Three indicator lamps and an infrared receiver sit on a board inside a robot's shell. Cover them so that their light passes while the parts stay hidden when the lamps are off.

The opening is a slot with round ends, 18.2 x 8.2 mm, in a PC-ABS wall 2 mm thick. The board's surface is 7.3 mm below the outer face. A push button's flange, 7 mm in radius, moves behind the same wall, 16 mm from the slot's centre across its width. A screw boss for the board, 5 mm across, stands on the wall's inner face, 13.8 mm from the slot's centre along its length and 3 mm across its width, on the side away from the button.

Water spray and wet hands reach the outside, and none may get in here. The part is fitted from inside and never removed. Plan for 60,000 a year.

Smoked polycarbonate hides the board yet lets lamps and infrared through, and it can be welded to the PC-ABS shell, which shuts out water without a gasket. A polished mould gives it clear faces.

The visible part is 18 x 8 mm with round ends. It fills the slot flush with the outer face, with 0.1 mm of play all round, so no ledge holds water.

Behind the wall a flange, 1.1 mm thick, reaches 1.4 mm beyond the slot on every side. It gives the weld its face and hides the gate. Its edge stays 3.5 mm clear of the button's flange and 1.3 mm clear of the screw boss.

The back is hollowed to leave 1.4 mm in front of the lamps, near the thickness of the flange and the side walls, so the face doesn't sink as it cools.

The part in FreeCAD (millimetres):

```python
"""Window. Z points out of the shell, with the wall's outer face at Z = 68 and its inner face at Z = 66. The slot's centre is on the Z axis, and its length runs along Y."""

import math

import FreeCAD as App
import Part
from FreeCAD import Vector

WALL = 2
DRAFT = 1
TOP = 68
ROOF = TOP - WALL
WINDOW = (18, 8)

run = (WINDOW[0] - WINDOW[1]) / 2


def outline(z, grow=0):
    """A wire at height z that runs taut round the slot's two end circles, anticlockwise."""
    r = WINDOW[1] / 2 + grow
    a, b = Vector(-r, -run, z), Vector(r, -run, z)
    c, d = Vector(r, run, z), Vector(-r, run, z)
    return Part.Wire([
        Part.Arc(a, Vector(0, -run - r, z), b).toShape(),
        Part.LineSegment(b, c).toShape(),
        Part.Arc(c, Vector(0, run + r, z), d).toShape(),
        Part.LineSegment(d, a).toShape(),
    ])


def prism(z0, z1, grow=0, draft=DRAFT):
    """An outline at z0, drawn to z1 and narrowing by the draft."""
    narrowed = grow - abs(z1 - z0) * math.tan(math.radians(draft))
    return Part.makeLoft([outline(z0, grow), outline(z1, narrowed)], True, True)


window = prism(ROOF - 1.1, ROOF, 1.5)
window = window.fuse(prism(ROOF, TOP)).removeSplitter()
window = window.cut(prism(ROOF - 1.1, TOP - 1.4, -1.2))

result = window
Part.show(result)
```
